- Carries one side of a pallet shuttle while a crane's carriage lifts and moves it, and lets it roll across into the storage lanes.
- Datum: the corner between running face and wheel ledge, at mid-length.
- Lane rails begin 665 away at each end, with ledge, running face and pallet height (170 up) in line. The gap must be 10 to 20: the crane has to pass, and 120 mm wheels have to cross.
- Supports: 20 thick brackets at 600 each way, fixed behind the face by an M10 screw each at 125 up, and at the ledge's free edge by an M8 screw each 26 down. They stand on beams 45 below the ledge.
- Tyres: 43 wide, middle 42 from the face.
- Guide rollers: run on the face, from 74 to 98 up.
- Load: four wheels of 2.2 kN, the closest 203 apart, at every single trip. Beside a gap one can bring 5 kN.
- Dry, dusty hall.
- 200 a year.

Every pallet that the store handles crosses this rail, so the ledge's root is sized with room to spare. The sheet is S235, 5 thick. A wheel's 2.2 kN at 42 from the web, spread over the 203 wheel pitch, gives about 110 MPa against a yield of 235. The 5 kN beside the gap makes about 150, if it spreads over 330.

At 1,300 long it fits an ordinary press brake, and 200 a year don't pay for rolls. The blank is laser-cut with its holes, then bent at three lines into pallet flange, web, ledge and lip, and powder coated.

The length leaves 15 to the lane rails at each end. A 120 wheel sinks less than 0.5 into such a gap.

The 45 lip ends level with the beams on which the brackets stand, and stiffens the ledge between them. It has a hole only at each bracket. The web has a row of holes at 50 pitch, of which the brackets use the outermost two.

The part in build123d (millimetres):

```python
"""Dock rail."""

from functools import cache
from build123d import *

UP = (0, 0, 1)
RIGHT, LEFT = (1, 0, 0), (-1, 0, 0)
CLEAR = {4: 4.5, 5: 5.5, 6: 6.6, 8: 9, 10: 11, 12: 13.5, 16: 17.5, 20: 22}
RAIL_H = 170
LEDGE_W = 70
LIP = 45
FLANGE_W = 46
DOCK_L = 1300
DOCK_T = 5
ROW_Z, ROW_PITCH, LIP_HOLE_Z, RAIL_END = 125, 50, -26, 50


def at(x, y, z, axis=UP, key=None):
    """A place whose z lies along axis and whose x lies along key."""
    return Location(Plane((x, y, z), x_dir=key or (UP if axis[0] else RIGHT), z_dir=axis))


def holes(places, d, depth):
    with Locations(*places):
        Hole(d / 2, depth)


def folded(plane, points, t, r):
    """The section of a sheet that lies to the left of the points, folded at each with the inside radius r."""
    line = [Vector(*p) for p in points]
    lefts = [Vector(0, 0, 1).cross((b - a).normalized()) for a, b in zip(line, line[1:])]
    other = [line[0] + lefts[0] * t, *(p + (a + b) * t / (1 + a.dot(b)) for p, a, b in zip(line[1:], lefts, lefts[1:])), line[-1] + lefts[-1] * t]
    with BuildSketch() as section:
        Polygon(*line, *reversed(other), align=None)
        for k in range(1, len(line) - 1):
            inward = lefts[k - 1].cross(lefts[k]).Z > 0
            fillet(section.vertices().sort_by_distance(line[k])[0], r + t * inward)
            fillet(section.vertices().sort_by_distance(other[k])[0], r + t * (not inward))
    return plane * section.sketch


def stepped_rail(length, t, lip_holes):
    """The pallet stands on the flange, the wheels run on the ledge, the guide rollers on the web."""
    row = [RAIL_END - length / 2 + k * ROW_PITCH for k in range((length - 2 * RAIL_END) // ROW_PITCH + 1)]
    with BuildPart() as rail:
        extrude(folded(Plane.XZ, [(FLANGE_W, RAIL_H), (0, RAIL_H), (0, 0), (-LEDGE_W, 0), (-LEDGE_W, -LIP)], t, t), length / 2, both=True)
        holes([at(0, y, ROW_Z, LEFT) for y in row], CLEAR[10], t)
        holes([at(-LEDGE_W, y, LIP_HOLE_Z, LEFT) for y in (row if lip_holes else (row[0], row[-1]))], CLEAR[8], t)
    return rail.part


@cache
def make_dock_rail():
    return stepped_rail(DOCK_L, DOCK_T, False)


result = make_dock_rail()
```
